Two of these plates, one a side, form the lower leg of a lifting robot. Datum: ankle axis on the leg's middle plane; x outward, y rearward, z to the knee, mm.
- Ankle output, facing out at x 141: recess 48x2, ten M8 on a 66 circle, 7 mm dowel, 16 bore. Its nose, 108 across, fills x below 140.
- The foot bracket fills x below 124: within 63 of the axis above it, and out to 93 at its lower corners; the leg swings 75° forward from upright.
- Knee drive at z 405: nose 96x20, from x 104 to 124; six M5 on a 109 circle; 5 mm dowel.
- Cross member at x 125, z 83, its end 60 in y by 34 in z: M10 at y ±18, 8 mm dowel between.
- Cover screws M3: x 157, 88 circle, 60° and 120° either side of z; x 124, knee's 109 circle, y ±54.5.
- Covers' inside: x 165 at the ankle, 125 above z 285; 63 round both axes.
- Peak torque: ankle 600 N m, knee 459 N m.
- 60 a year, for both sides.

The plate must pass outside the ankle's nose, the foot bracket and the cross member's end, which reaches up to z 100, yet end 33 mm further in at the knee. So it is cranked: 16 mm thick at x 141 to 157 over the ankle, stepping inward above z 57 and again above z 102, and 20 mm thick at x 104 to 124 from z 175 up. The steps overlap, so the load passes through solid metal.

It is milled from 6061-T6. Bending in the plate's own plane is mild. At the waist it is 94 mm wide, and with its pocket has a modulus of about 17,800 mm³: 600 N m gives 34 MPa. Pockets with 11 mm corners therefore take out weight and leave a floor of 5 mm, or 8 mm in the crank.

The ankle end has a spigot for the output's recess, and its screw heads are sunk. The knee end is a ring of 61 mm radius with a pilot bore. A flat recess round the cross member's screws gives their heads a seat inside the crank. The outline is the same front and rear, so one part serves both legs when turned round.

The model, in CadQuery:

```python
"""Shin plate."""

import math
import cadquery as cq

SHIN = 405
LEG_FACE, ANKLE_FACE = 125, 141  # output faces of the knee's and hip's modules, and of the ankle's longer ones
LEAD = 0.5
SLIP = 0.04
DOWEL_FIT = 0.02
PITCH = {2: 0.4, 2.5: 0.45, 3: 0.5, 4: 0.7, 5: 0.8, 6: 1, 8: 1.25, 10: 1.5}
CLEAR = {2: 2.4, 2.5: 2.9, 3: 3.4, 4: 4.5, 5: 5.5, 6: 6.6, 8: 9, 10: 11}
SINK = {2: 4.4, 2.5: 5.2, 3: 6.2, 4: 7.8, 5: 9.5, 6: 11, 8: 15, 10: 18}
COVER_SCREW = 3


class Module:
    """One size of joint module."""

    def __init__(self, d, pcd, screw, nose_d, nose, out_pcd, out_screw, pilot, bore):
        self.d = d  # gear housing
        self.pcd = pcd
        self.screw = screw
        self.nose_d = nose_d  # pilot round the crossed roller bearing
        self.nose = nose
        self.out_pcd = out_pcd
        self.out_screw = out_screw
        self.pilot = pilot  # recess in the output
        self.bore = bore  # for cables

    @property
    def seat(self):
        return -OUTPUT_PROUD - self.nose

    @property
    def dowel(self):
        return self.out_screw - 1


OUTPUT_PROUD, SPIGOT, BOLTS, RING_DOWEL = 1, 2, 6, 15
DOWEL_ROOM = 0.2  # round a gear ring's dowel, which only sets its angle: the pilot centres it and the screws hold it
M32 = Module(120, 109, 5, 96, 20, 68, 8, 48, 16)
M40 = Module(125, 116, 5, 107.9, 36, 66, 8, 48, 16)
CAP_SCREW_PCD = 88
LEG_HUB_R = 50
LEG_PLATE = 16
SHIN_WAIST, SHIN_CRANK, SHIN_POCKETS = (132, 275, -85), (102, 175), [(190, 255), (267, 332)]
ANKLE_CRANK, BEAM_RECESS = (57, 112), (29, 11)  # where the shin plate steps out past the ankle gear's nose, and the recess there for the beam's screws
BEAM_BOLT = 18
SHIN_BEAM = (0, 83)
BEAM_DOWEL = (8, 28)
FAR = 900

SEAT_X = (LEG_FACE + M32.seat, LEG_FACE - OUTPUT_PROUD)
SHIN_OUTER = LEG_FACE + LEG_PLATE
ANKLE_OUTER = ANKLE_FACE + LEG_PLATE
LEG_SINK = M32.out_screw + 0.5
CAP_ANGLES = (60, 120, 240, 300)
HOOD_ANGLES = (90, 270)


def across(x):
    """The workplane square to the x axis, with (y, z) as its coordinates."""
    return cq.Workplane("YZ", origin=(x, 0, 0))


def around(pcd, angles, z=0):
    """Points (y, z) on a circle about a leg axis; angles run from the link's line toward its front."""
    return [(-pcd / 2 * math.sin(math.radians(a)), z + pcd / 2 * math.cos(math.radians(a))) for a in angles]


def belt(discs, x):
    """The outline, at x, of a belt that runs anticlockwise round discs (y, z, radius)."""
    runs = []
    for (u0, v0, p), (u1, v1, q) in zip(discs, discs[1:] + discs[:1]):
        runs.append(math.atan2(v1 - v0, u1 - u0) + math.asin((p - q) / math.hypot(u1 - u0, v1 - v0)))

    def rim(disc, angle):
        u, v, r = disc
        return u + r * math.sin(angle), v - r * math.cos(angle)

    path = across(x).moveTo(*rim(discs[0], runs[0]))
    for k in [*range(1, len(discs)), 0]:
        disc, start = discs[k], runs[k - 1]
        turn = (runs[k] - start) % math.tau - (math.tau if disc[2] < 0 else 0)
        path = path.lineTo(*rim(disc, start)).threePointArc(rim(disc, start + turn / 2), rim(disc, runs[k]))
    return path.close()


def pocket(x0, x1, half, z0, z1, r):
    """A cutter with rounded corners, from x0 to x1."""
    return across(x0).center(0, (z0 + z1) / 2).rect(2 * half, z1 - z0).extrude(x1 - x0).edges("|X").fillet(r)


def spin(section):
    """Revolves a section of corners (x, radius) about the x axis."""
    return cq.Workplane("XY").polyline(section).close().revolve(360, (0, 0, 0), (1, 0, 0))


def tapped(m):
    """A blind thread, two and a half diameters deep, and a pitch more for the tap's lead, with the tap drill's run-out."""
    depth, core = 2.5 * m + PITCH[m], (m - PITCH[m]) / 2
    floor = depth + 2 * PITCH[m]
    return spin([(0, 0), (-floor - 0.6 * core, 0), (-floor, core), (-depth, core), (-depth, m / 2), (0, m / 2)])


def make_shin_plate():
    flats, (half, high) = (0, SHIN_CRANK[1] + 1, LEG_HUB_R), BEAM_RECESS
    discs = [(0, 0, LEG_HUB_R), flats, SHIN_WAIST, (0, SHIN, M32.d / 2 + 1), (-SHIN_WAIST[0], *SHIN_WAIST[1:]), flats]
    cranks = [
        (ANKLE_FACE, -FAR),
        (ANKLE_OUTER, -FAR),
        (ANKLE_OUTER, ANKLE_CRANK[1]),
        (SHIN_OUTER, ANKLE_CRANK[1]),
        (SHIN_OUTER, SHIN_CRANK[1]),
        (SEAT_X[1], SHIN_CRANK[1]),
        (SEAT_X[1], FAR),
        (SEAT_X[0], FAR),
        (SEAT_X[0], SHIN_CRANK[0]),
        (LEG_FACE, SHIN_CRANK[0]),
        (LEG_FACE, ANKLE_CRANK[0]),
        (ANKLE_FACE, ANKLE_CRANK[0]),
    ]
    plate = belt(discs, SEAT_X[0]).extrude(ANKLE_OUTER - SEAT_X[0])
    plate = plate.intersect(cq.Workplane("XZ").polyline(cranks).close().extrude(FAR, both=True))

    plate = plate.cut(pocket(SHIN_OUTER, FAR, half, SHIN_BEAM[1] - high, SHIN_BEAM[1] + high, high - 0.5))
    for span in SHIN_POCKETS:
        plate = plate.cut(pocket(0, SEAT_X[1] - 5, 38, *span, 11))
    plate = plate.cut(pocket(0, SHIN_OUTER - 8, 40, SHIN_CRANK[0] + 12, SHIN_CRANK[1] - 12, 11))

    # On the output: a spigot, a dowel hole, the screws' holes and the cable bore.
    spigot = across(ANKLE_FACE + 0.2 - SPIGOT).circle((M40.pilot - SLIP) / 2).extrude(SPIGOT + 0.8)
    plate = plate.union(spigot.faces("<X").chamfer(LEAD))
    # Ten screws of class 12.9 on a pitch of twelve, which hold 1350 N m by friction.
    out_bolts = around(M40.out_pcd, [30 * k for k in range(12) if k % 6])
    plate = (
        plate.copyWorkplane(across(ANKLE_OUTER))
        .pushPoints(out_bolts)
        .cboreHole(CLEAR[M40.out_screw], SINK[M40.out_screw], LEG_SINK)
        .copyWorkplane(across(ANKLE_OUTER))
        .pushPoints([(0, M40.out_pcd / 2)])
        .hole(M40.dowel + SLIP)
        .copyWorkplane(across(ANKLE_OUTER))
        .pushPoints([(0, 0)])
        .hole(M40.bore + 1.5)
    )

    # Round the gear's nose: a pilot bore, a dowel hole and six sunk screws.
    r = (M32.nose_d + SLIP) / 2
    pilot = spin([(SEAT_X[0], 0), (SEAT_X[0], r + LEAD), (SEAT_X[0] + LEAD, r), (SEAT_X[1], r), (SEAT_X[1], 0)])
    plate = (
        plate.cut(pilot.translate((0, 0, SHIN)))
        .copyWorkplane(across(SEAT_X[1]))
        .pushPoints(around(M32.pcd, [k * 360 / BOLTS for k in range(BOLTS)], SHIN))
        .cboreHole(CLEAR[M32.screw], SINK[M32.screw], M32.screw + 0.5)
        .copyWorkplane(across(SEAT_X[1]))
        .pushPoints(around(M32.pcd, [RING_DOWEL], SHIN))
        .hole(M32.screw + DOWEL_ROOM)
    )

    # The beam's two screws and its dowel.
    plate = (
        plate.copyWorkplane(across(SHIN_OUTER))
        .pushPoints([(SHIN_BEAM[0] + s * BEAM_BOLT, SHIN_BEAM[1]) for s in (1, -1)])
        .hole(CLEAR[10])
        .copyWorkplane(across(SHIN_OUTER))
        .pushPoints([SHIN_BEAM])
        .hole(BEAM_DOWEL[0] - DOWEL_FIT)
    )

    # Cover screws.
    thread = tapped(COVER_SCREW)
    for y, z in around(CAP_SCREW_PCD, CAP_ANGLES):
        plate = plate.cut(thread.translate((ANKLE_OUTER, y, z)))
    for y, z in around(M32.pcd, HOOD_ANGLES, SHIN):
        plate = plate.cut(thread.translate((SEAT_X[1], y, z)))
    return plate


result = make_shin_plate()
```
